This wall closes one flank of the robot's body and must come off quickly, since wheel, motor and electronics are serviced behind it. Heights are from the floor, lengths from the middle of the wheelbase.

Behind it are six M4 nuts on welded brackets, at 222, 255 and 279 mm to each side, and 216, 212 and 134 mm high. Their scatter is about 0.5 mm. The shell it closes is 260 mm high over the middle 243 mm and slopes down to 216 mm at its ends, 304 mm out.

A flat plastic panel, 578 mm long and from 43 to 207 mm high, hangs on its outside and needs ten M4 fixings near its rim. It also covers the two nuts at 279 mm, and has holes through which their screws pass. The tyre's face runs 15 mm inside the wall. Keep at least 25 mm off the floor for ramps. It takes the odd kick and no other load. Dry rooms; 300 a year.

A flat plate does the whole job, so there are no folds: 3 mm 5052, laser cut and painted. That thickness stands a kick without a rim and holds clinch nuts.

The outline follows the shell's slopes at the top. At the bottom it narrows to a skirt 36 mm above the floor, which leaves 11 mm over the required clearance.

The panel hides the middle, so a window of 350 × 116 mm comes out there with 25 mm corner radii. The wall then weighs about 0.7 kg, and one hand can hold it while the other drives the screws. Ten clinch nuts round the window carry the panel, which therefore comes away together with the wall.

The six fixing holes are 5.2 mm for M4 screws. That gives 0.6 mm each way, enough for the scatter of the welded brackets.

The model, in build123d:

```python
"""Side wall, drawn lying flat: X runs along the robot from the middle of the wheelbase, Y is the height above the floor, and Z looks outward from the inner face."""

import math
from build123d import *

def tan(angle):
    return math.tan(math.radians(angle))


def pairs(*points):
    """Each point and its twin across the middle."""
    return [(side * x, y) for x, y in points for side in (-1, 1)]


SHEET = 3.04
WIDE = {4: 5.2, 5: 6.2}  # clearance holes between welded pieces
CLINCH_HOLE = {4: 5.4, 5: 6.4}
HALF_LENGTH, HALF_WIDTH, HALF_DECK = 370, 258, 140
CORNER_ANGLE = 30
TOP_Z = 260
EAVE_Z = 216
HEM_Z = 76
SKIRT_Z = 36
TOP_HALF_LENGTH, SKIRT_HALF_LENGTH = 188, 262
PANEL_SCREWS = [(0, 198), (0, 52), *pairs((215, 198), (215, 52), (190, 170), (190, 78))]
EAVE_SCREWS, TIE_SCREW = [(222, 216), (255, 212)], (279, 134)  # they hold a side wall to its gussets; the last goes through the panel too
SIDE_OPENING = (350, 116, 125)  # length, height, middle above the floor
UP = (0, 0, 1)
DOWN = (0, 0, -1)
CUT = Mode.SUBTRACT


def outline(points, radius=0):
    """A closed outline; a point may name the radius of its own corner."""
    with BuildSketch() as sketch:
        with BuildLine():
            Polyline(*[p[:2] for p in points], close=True)
        make_face()
        for point in points:
            if corner := point[2] if len(point) > 2 else radius:
                fillet(sketch.vertices().sort_by_distance((*point[:2], 0))[0], corner)
    return sketch.sketch


def at(points, z):
    return [(x, y, z) for x, y in points]


def rods(places, diameter, length, way=UP):
    return [Solid.make_cylinder(diameter / 2, length, Plane(place, z_dir=way)) for place in places]


def drill(places, diameter, depth, way=DOWN):
    add(rods(places, diameter, depth, way), mode=CUT)


def mirrored(points):
    """An outline that is symmetric about Y, from its right half."""
    return [*points, *[(-p[0], *p[1:]) for p in reversed(points)]]


def side_wall_flat():
    """It comes off with its panel by six screws, and lays wheel, motor and electrics bare."""
    drawn_in = (HALF_WIDTH - SHEET - HALF_DECK) * tan(CORNER_ANGLE)
    end = HALF_LENGTH - drawn_in
    with BuildSketch() as blank:
        add(outline(mirrored([(SKIRT_HALF_LENGTH, SKIRT_Z), (end, HEM_Z), (end, EAVE_Z), (TOP_HALF_LENGTH - drawn_in, TOP_Z)]), 3))
        with Locations((0, SIDE_OPENING[2])):
            RectangleRounded(*SIDE_OPENING[:2], 25, mode=CUT)
        with Locations(pairs(*EAVE_SCREWS, TIE_SCREW)):
            Circle(WIDE[4] / 2, mode=CUT)
    return blank.sketch, SHEET, []


with BuildPart() as part:
    extrude(side_wall_flat()[0], amount=SHEET, dir=UP)
    drill(at(PANEL_SCREWS, SHEET), CLINCH_HOLE[4], SHEET)

result = part.part
```
